- A robot's end effector: it slides under a 150 mm wafer and holds it by suction.
- Datum: x from the wrist axis, z 0 on the wrist's top; mm. Wafer centre at x 220.
- Wrist seat: 44 wide, ends at x 48. M3 threads at x 25 and 41, y ±14. A vacuum port at x 33, y 0, seals with an O-ring 5 across.
- A clamp plate lies on top from x 18 to 48.
- Cassette: wafers 0.675 thick at a pitch of 4.76.
- In the chamber it passes between 3 mm pins at x 209, y ±19 and x 242, y 0.
- A centring block's slot is 36 wide from x 140 on.
- Payload 0.1 kg; vacuum 85 kPa.
- No metal may touch the wafer.
- 20 a year.

Thin, stiff and free of metal means alumina: pressed, machined before firing, then ground flat on both faces.

At 1.8 mm thick it leaves (4.76 − 0.675 − 1.8)/2 = 1.1 mm to the wafer on each side. With 0.98 N at 172 mm from the wrist's edge it bends about 0.3 mm, taken at 30 mm width throughout. Aluminium would bend five times as far, which is more than that gap.

The root is 44 mm wide, like its seat. From x 70 to 120 it tapers to 30, which passes the pins with 2.5 mm and the slot with 3 mm on each side.

Suction needs a passage inside 1.8 mm. A 3 mm channel runs along the underside from the port to the tip, in an 8 mm wide step where a thin strip closes it. A 2 mm hole leads up to a recess 18 mm across and 0.3 deep, which holds the wafer with about 22 N.

The model, in build123d:

```python
"""Blade."""

from build123d import *

RIGHT, LEFT, BACK, FRONT, UP, DOWN = (1, 0, 0), (-1, 0, 0), (0, 1, 0), (0, -1, 0), (0, 0, 1), (0, 0, -1)
ADD, CUT = Mode.ADD, Mode.SUBTRACT
CLEAR = {3: 3.4, 4: 4.5, 5: 5.5, 6: 6.6}


def spot(x, y, z, way=UP, turn=0):
    tilt = {UP: (0, 0, 0), DOWN: (180, 0, 0), RIGHT: (0, 90, 0), LEFT: (0, -90, 0), FRONT: (90, 0, 0), BACK: (-90, 0, 0)}
    return Location((x, y, z), tilt[way]) * Rot(0, 0, turn)


def pair(half, middle=0):
    return (middle - half, middle + half)


def grid(xs, ys, zs, way=UP, turn=0):
    xs, ys, zs = (v if isinstance(v, (tuple, list)) else [v] for v in (xs, ys, zs))
    return [spot(x, y, z, way, turn) for x in xs for y in ys for z in zs]


def sunk(places, depth):
    return [place * Pos(0, 0, -depth) for place in places]


ORIGIN = Location()
BLADE_REACH = 220
BLADE_T = 1.8
BLADE_ROOT = (18, 48)
BLADE_W = 44
BLADE_TIP_W = 30
BLADE_SCREWS, BLADE_PORT = grid((25, 41), pair(14), 0), 33
STANDING, HANGING = (Align.CENTER, Align.CENTER, Align.MIN), (Align.CENTER, Align.CENTER, Align.MAX)


def disc(across, z0, z1, at=(0, 0), mode=ADD):
    with Locations((*at, min(z0, z1))):
        Cylinder(across / 2, abs(z1 - z0), align=STANDING, mode=mode)


def drill(places, across, depth):
    with Locations(*places):
        Cylinder(across / 2, depth, align=HANGING, mode=CUT)


def raised(sketch, place, z0, z1, mode=ADD):
    plane = Plane(place).offset(min(z0, z1))
    extrude(plane * sketch, abs(z1 - z0), dir=plane.z_dir, mode=mode)


def pad(size, z0, z1, at=(0, 0), radius=0, place=ORIGIN, mode=ADD):
    """A rectangle, with rounded corners or fully round ends, extruded along the z of a place."""
    with BuildSketch() as outline:
        with Locations(at):
            if radius >= min(size) / 2:
                SlotOverall(max(size), min(size), rotation=0 if size[0] > size[1] else 90)
            elif radius:
                RectangleRounded(*size, radius)
            else:
                Rectangle(*size)
    raised(outline.sketch, place, z0, z1, mode)


def prism(corners, z0, z1, radius=0, place=ORIGIN, mode=ADD):
    with BuildSketch() as outline:
        Polygon(*corners, align=None)
        if radius:
            fillet(outline.vertices(), radius)
    raised(outline.sketch, place, z0, z1, mode)


def blade_channel(wide, z0, z1, mode):
    pad((BLADE_REACH - BLADE_PORT + wide, wide), z0, z1, ((BLADE_REACH + BLADE_PORT) / 2, 0), wide / 2, mode=mode)


half = [(BLADE_ROOT[0], BLADE_W / 2), (70, BLADE_W / 2), (120, BLADE_TIP_W / 2), (BLADE_REACH, BLADE_TIP_W / 2)]
with BuildPart() as blade:
    prism(half + [(x, -y) for x, y in half[::-1]], 0, BLADE_T)
    fillet(blade.edges().filter_by(Axis.Z).group_by(Axis.X)[0], 3)
    disc(BLADE_TIP_W, 0, BLADE_T, (BLADE_REACH, 0))
    blade_channel(8, 0, 0.4, CUT)  # seat of the strip that closes the vacuum channel
    blade_channel(3, 0, 0.9, CUT)
    disc(18, BLADE_T - 0.3, BLADE_T, (BLADE_REACH, 0), CUT)
    disc(2, 0, BLADE_T, (BLADE_REACH, 0), CUT)
    drill(sunk(BLADE_SCREWS, -BLADE_T), CLEAR[3], BLADE_T)

result = blade.part
```
